The electronics of a small quadcopter sit in an open bay, 58 mm square inside. We need something to cover it from above, shield the boards from knocks and still let air through.

Take the middle of the bay at rim height as datum. The top circuit board is 36 mm square, with its upper face 5.2 mm above the rim. Connectors on it reach 8.1 mm above the rim. With their plugs they extend 19.3 mm from the middle at the front, the rear and one side. Battery leads and a USB cable leave over the rear rim.

The rim offers four pilot holes for 2.2 mm tapping screws, on the diagonals 46 mm from the middle. Each lies in a recess 1 mm deep and 5.5 mm wide. There is no flight load, only handling. Make it for 20,000 aircraft a year, at low cost.

Since only handling loads it, a thin shell is enough: PA6-GF30, injection moulded, with walls of about 1.8 mm above a thicker edge along the two sides. The inside rises 10.7 mm above the rim, which leaves 2.6 mm over the connectors at the front and rear.

The sides slope inward, and the plug at the side would touch them. A window there gives it room and lets air in. Both ends are open, 24 mm wide at the top and 52 mm at the rim, for the signal plugs, the USB cable and the battery leads. Four more openings vent the top. All of them are cut straight down, so cavity and core shut on each other and the mould needs no slides.

Four feet, 7 mm wide and 2 mm thick, reach out to the screws. Under each, a 4.6 mm spigot drops 1 mm into the recess and places the cover before the screws go in.

CAD program (FreeCAD, mm):

```python
"""Cover."""

import math
import FreeCAD as App
import Part
from FreeCAD import Vector

DRAFT = 1
ROOT_R, LEAD_IN = 0.5, 0.3  # half the inside radius where the sides start to slope, chamfer at the spigots
ARMS = {"front right": 45, "front left": 135, "rear left": 225, "rear right": 315}
COVER_SCREW_U = 46
SEAT_DEEP = 1
COVER_H, COVER_WALL, COVER_R = 12.5, 1.8, 4
COVER_BASE, COVER_BASE_H, COVER_EAVES, COVER_TOP = (60.4, 68), 3, 57.2, (28.6, 34)
COVER_ROOM, COVER_CEILING = (54.8, 64.6), (27.4, 32.6)
COVER_FOOT_D, COVER_FOOT_T, COVER_SPIGOT, COVER_HOLE = 7, 2, 4.6, 2.6
COVER_END = [(12, 16), (26, 33), (26, 40)]  # half of an open end
COVER_WINDOW = [(16.5, 12), (26.2, 23.5)]  # half of a side window
COVER_VENTS = [[(1.4, 13), (1.4, -4.5), (11.8, 13)], [(-12, 13), (-12, -6), (-1.2, 13)]]  # each twice, turned about the middle


def inset(height):
    """How far a drafted side leans in over a height."""
    return height * math.tan(math.radians(DRAFT))


def rounded(points, radius, z, shrink=0):
    """Convex outline with round corners, moved inward by shrink."""
    corners = [Vector(x, y, z) for x, y in points]
    arcs = []
    for before, corner, after in zip(corners[-1:] + corners[:-1], corners, corners[1:] + corners[:1]):
        a = (before - corner).normalize()
        b = (after - corner).normalize()
        middle = (a + b).normalize()
        half = a.getAngle(middle)
        centre = corner + middle * (radius / math.sin(half))
        reach = radius / math.tan(half)
        touching = (corner + a * reach, centre - middle * radius, corner + b * reach)
        arcs.append([centre + (p - centre) * (1 - shrink / radius) for p in touching])
    edges = []
    for arc, following in zip(arcs, arcs[1:] + arcs[:1]):
        edges.append(Part.Arc(*arc).toShape())
        edges.append(Part.LineSegment(arc[2], following[0]).toShape())
    return Part.Wire(edges)


def plug(points, radius, top, depth):
    """Hangs from its outline and narrows downward."""
    return Part.makeLoft([rounded(points, radius, top - depth, inset(depth)), rounded(points, radius, top)], True, True)


def round_plug(d, top, depth):
    """Round plug at the screw on the x axis."""
    return Part.makeCone(d / 2 - inset(depth), d / 2, depth, Vector(COVER_SCREW_U, 0, top - depth))


def slot(r, z):
    """Outline of a foot."""
    start, end = COVER_SCREW_U - 3, COVER_SCREW_U
    return Part.Wire([
        Part.LineSegment(Vector(start, -r, z), Vector(end, -r, z)).toShape(),
        Part.Arc(Vector(end, -r, z), Vector(end + r, 0, z), Vector(end, r, z)).toShape(),
        Part.LineSegment(Vector(end, r, z), Vector(start, r, z)).toShape(),
        Part.Arc(Vector(start, r, z), Vector(start - r, 0, z), Vector(start, -r, z)).toShape(),
    ])


def on_arms(shape):
    return [shape.rotated(Vector(0, 0, 0), Vector(0, 0, 1), angle) for angle in ARMS.values()]


def frustum(bottom, low, top, high):
    wires = []
    for (x, y), z in ((bottom, low), (top, high)):
        wires.append(Part.makePolygon([
            Vector(-x / 2, -y / 2, z),
            Vector(x / 2, -y / 2, z),
            Vector(x / 2, y / 2, z),
            Vector(-x / 2, y / 2, z),
            Vector(-x / 2, -y / 2, z),
        ]))
    return Part.makeLoft(wires, True, True)


def edges_along_y(shape, z):
    return [e for e in shape.Edges if abs(e.CenterOfMass.z - z) < 0.01 and e.BoundBox.XLength < 0.1]


def cover_room():
    """The hollow under the cover."""
    spread = 2 * inset(COVER_WALL + 1)
    ceiling = COVER_H - COVER_WALL
    room = frustum(COVER_ROOM, COVER_WALL, COVER_CEILING, ceiling)
    room = room.makeFillet(COVER_R - COVER_WALL, edges_along_y(room, ceiling))
    room = room.fuse(frustum([size + spread for size in COVER_ROOM], -1, COVER_ROOM, COVER_WALL))
    return room.makeFillet(2 * ROOT_R, edges_along_y(room, COVER_WALL))


def make_cover():
    foot = Part.makeLoft([slot(COVER_FOOT_D / 2, 0), slot(COVER_FOOT_D / 2 - inset(COVER_FOOT_T), COVER_FOOT_T)], True, True)
    end = COVER_END + [(-x, y) for x, y in COVER_END[::-1]]
    window = COVER_WINDOW + [(x, -y) for x, y in COVER_WINDOW[::-1]]
    outlines = [(end, 1.5), (window, 1.5)] + [(vent, 1.4) for vent in COVER_VENTS]
    openings = [plug(points, radius, COVER_H + 1, COVER_H + 2) for points, radius in outlines]
    openings += [opening.rotated(Vector(0, 0, 0), Vector(0, 0, 1), 180) for opening in openings]

    cover = frustum(COVER_BASE, 0, [size - 2 * inset(COVER_BASE_H) for size in COVER_BASE], COVER_BASE_H)
    cover = cover.fuse(frustum((COVER_EAVES, COVER_BASE[1] - 1), COVER_BASE_H, COVER_TOP, COVER_H))
    cover = cover.makeFillet(COVER_R, edges_along_y(cover, COVER_H))
    cover = cover.fuse(on_arms(foot)).removeSplitter()
    cover = cover.cut(cover_room())
    cover = cover.cut(openings)
    cover = cover.fuse(on_arms(round_plug(COVER_SPIGOT, 0, SEAT_DEEP)))
    cover = cover.cut(on_arms(round_plug(COVER_HOLE + 0.1, COVER_FOOT_T, COVER_FOOT_T + SEAT_DEEP)))
    cover = cover.cut(on_arms(round_plug(COVER_SPIGOT, COVER_FOOT_T + 2, 2)))  # room for the screw's head
    cover = cover.removeSplitter()
    rims = [
        e for e in cover.Edges
        if abs(e.CenterOfMass.z + SEAT_DEEP) < 0.01 and e.Length > 2 * math.pi * COVER_HOLE * 0.75
    ]
    return cover.makeChamfer(LEAD_IN, rims)


result = make_cover()
Part.show(result)
```
